- Base of a six-wheeled indoor robot, 75 kg loaded; 3,000 a year.
- Datum: floor point midway between the driven wheels, x forward. The underside is at z = 85 mm.
- Driven wheels: 165 diameter, 45 wide, at (0, ±190), axle at z = 82.5. Each sits on a rocker 26 wide at y = ±144, which swings 10 degrees each way about a pivot at x = 62, z = 114.5. The motor cables rise inboard of the rockers.
- Pivot brackets: four M6 on 26 × 11.5 about (62, ±144), and 5 mm dowels at x = 41 and 83 that set the toe. Each pulls up with 370 N.
- The front castors' carriers move through this level: 64 square about (154, ±76), joining the rockers at x = 108 to 148.
- Rear castors: M6 on 48 × 48 about (-165, ±80).
- Pillars: M6 at (70, ±110) and (-95, ±146).
- Battery tray: M4 at (146, ±16) and (-200, ±35); the rear pair also holds the button bracket. Charging bracket: M4 at (200, ±35).
- Rubber stops under the rockers' tails: M4 at (-48, ±144).
- Rear floor sensors, on the underside: M3 at (-214, ±29) and (-214, ±55).
- Cables pass through grommets in 18 mm holes at (178, 0) and (-80, 106). The upper frame's rear screws, at (-116, ±108), are driven from below through this plate.
- The skirt is 480 across inside; a light strip 4 thick runs round the edge.

Everything bolts to one level, so a flat plate does the job: 6.35 mm S235, laser-cut and tapped. That thickness gives an M6 screw six threads. The front pillars stand 35 mm from the pivots, so the 370 N bends the plate with only 13 N m.

The disc is 464 mm across, which leaves 8 mm to the skirt for the 4 mm light strip. Each wheel opening is 186 mm long. At rest the tyre has 10.5 mm fore and aft; at full swing the axle shifts 6.5 mm and 4 mm remains. A narrower notch runs in to y = 88 for the rocker and the motor cable. The front castor's carrier has its own window with 5.5 mm all round.

The dowel holes are reamed to H7, because screws in clearance holes would let the wheels toe in or out. Corners in the outline are rounded 4 mm. The laser leaves sharp edges, and a hand meets them under the skirt: those of the outline and the carriers' windows are broken 0.3 mm after cutting, above and below.

CAD program (CadQuery, mm):

```python
"""Chassis plate. Its underside is drawn at z = 0, which is 85 above the floor."""

import math
import cadquery as cq

SIDES = (1, -1)


def grid(dx, dy, centre=(0, 0)):
    """The four corners of a hole pattern."""
    return [(centre[0] + i * dx / 2, centre[1] + j * dy / 2) for i in SIDES for j in SIDES]


def both_sides(*points):
    return [(x, side * y) for x, y in points for side in SIDES]


HEAVY = 6.35
EDGE_BREAK = 0.3  # on the cut edges, which a hand meets under the skirt
CLEAR = {3: 3.4, 4: 4.5, 5: 5.5, 6: 6.6}  # ISO 273 clearance holes
CHASSIS_R = 232
WHEEL_W = 45
WHEEL_Y = 190
ARM_Y = 144
ARM_W = 26
PIVOT_X = 62
DOWEL_D = 5
FORK_PITCH = (26, 11.5)  # a row of screws close beside each leg takes its pull when the castor meets a sill
FORK_SCREWS = both_sides(*grid(*FORK_PITCH, (PIVOT_X, ARM_Y)))
FORK_DOWEL_X = [PIVOT_X - side * 21 for side in SIDES]
TAIL_X = -48
FOOT_X = (108, 148)
SHOE_GAP = 5.5
CASTORS = both_sides((154, 76), (-165, 80))
CASTOR_PITCH = 48
PILLARS = both_sides((70, 110), (-95, 146))
TRAY_STUDS = both_sides((146, 16))
REAR_DROPS, DROP_EARS = both_sides((-214, 42)), [(0, -13), (0, 13)]
NOSE_FEET = both_sides((200, 35))
TAIL_FEET = both_sides((-200, 35))
TAIL_HOLES = [(178, 0), (-80, 106)]
SPACERS = both_sides((22, 108), (-116, 108))


def shoe_window(grow):
    """The left shoe in plan, from over its castor to under its arm's foot."""
    (x, y), half, (heel, toe) = CASTORS[0], CASTOR_PITCH / 2 + 8, FOOT_X
    return (
        cq.Workplane("XY")
        .polyline([
            (x - half, y - half),
            (x + half, y - half),
            (x + half, y + half),
            (toe, ARM_Y + ARM_W / 2),
            (heel, ARM_Y + ARM_W / 2),
            (heel, ARM_Y - 16),
            (x - half, y + half),
        ])
        .close()
        .offset2D(grow, "intersection")
        .extrude(HEAVY)
        .edges("|Z")
        .fillet(6 + grow)
    )


wheel_x, wheel_y = 186 / 2, WHEEL_Y - WHEEL_W / 2 - 4  # wheel
arm_x0, arm_x1, arm_y = -2.5 - 71 / 2, -2.5 + 71 / 2, 88  # arm and motor cable
rim_y = math.sqrt(CHASSIS_R**2 - wheel_x**2)

window = shoe_window(SHOE_GAP)
plate = (
    cq.Workplane("XY")
    .moveTo(wheel_x, -rim_y)
    .threePointArc((CHASSIS_R, 0), (wheel_x, rim_y))
    .lineTo(wheel_x, wheel_y)
    .lineTo(arm_x1, wheel_y)
    .lineTo(arm_x1, arm_y)
    .lineTo(arm_x0, arm_y)
    .lineTo(arm_x0, wheel_y)
    .lineTo(-wheel_x, wheel_y)
    .lineTo(-wheel_x, rim_y)
    .threePointArc((-CHASSIS_R, 0), (-wheel_x, -rim_y))
    .lineTo(-wheel_x, -wheel_y)
    .lineTo(arm_x0, -wheel_y)
    .lineTo(arm_x0, -arm_y)
    .lineTo(arm_x1, -arm_y)
    .lineTo(arm_x1, -wheel_y)
    .lineTo(wheel_x, -wheel_y)
    .close()
    .extrude(HEAVY)
    .edges("|Z")
    .fillet(4)
    .cut(window)
    .cut(window.mirror("XZ"))
)
plate = plate.faces("|Z").edges().chamfer(EDGE_BREAK)  # outline and windows, before the holes are made

tapped = [p for c in CASTORS[2:] for p in grid(CASTOR_PITCH, CASTOR_PITCH, c)] + FORK_SCREWS
small = TRAY_STUDS + NOSE_FEET + TAIL_FEET + both_sides((TAIL_X, ARM_Y))
drops = [(x + dx, y + dy) for x, y in REAR_DROPS for dx, dy in DROP_EARS]
dowels = both_sides(*[(x, ARM_Y) for x in FORK_DOWEL_X])
plate = (
    plate.faces(">Z")
    .workplane(origin=(0, 0, 0))
    .pushPoints(tapped).hole(6)
    .pushPoints(small).hole(4)
    .pushPoints(drops).hole(3)
    .pushPoints(dowels).hole(DOWEL_D)  # H7 for ISO 2338 m6 dowels, which set the wheels' toe
    .pushPoints(PILLARS).hole(CLEAR[6])
    .pushPoints(TAIL_HOLES).hole(18)
    .pushPoints(SPACERS[2:]).hole(16)  # for the driver, to the screws of the upper frame
)

result = plate
```
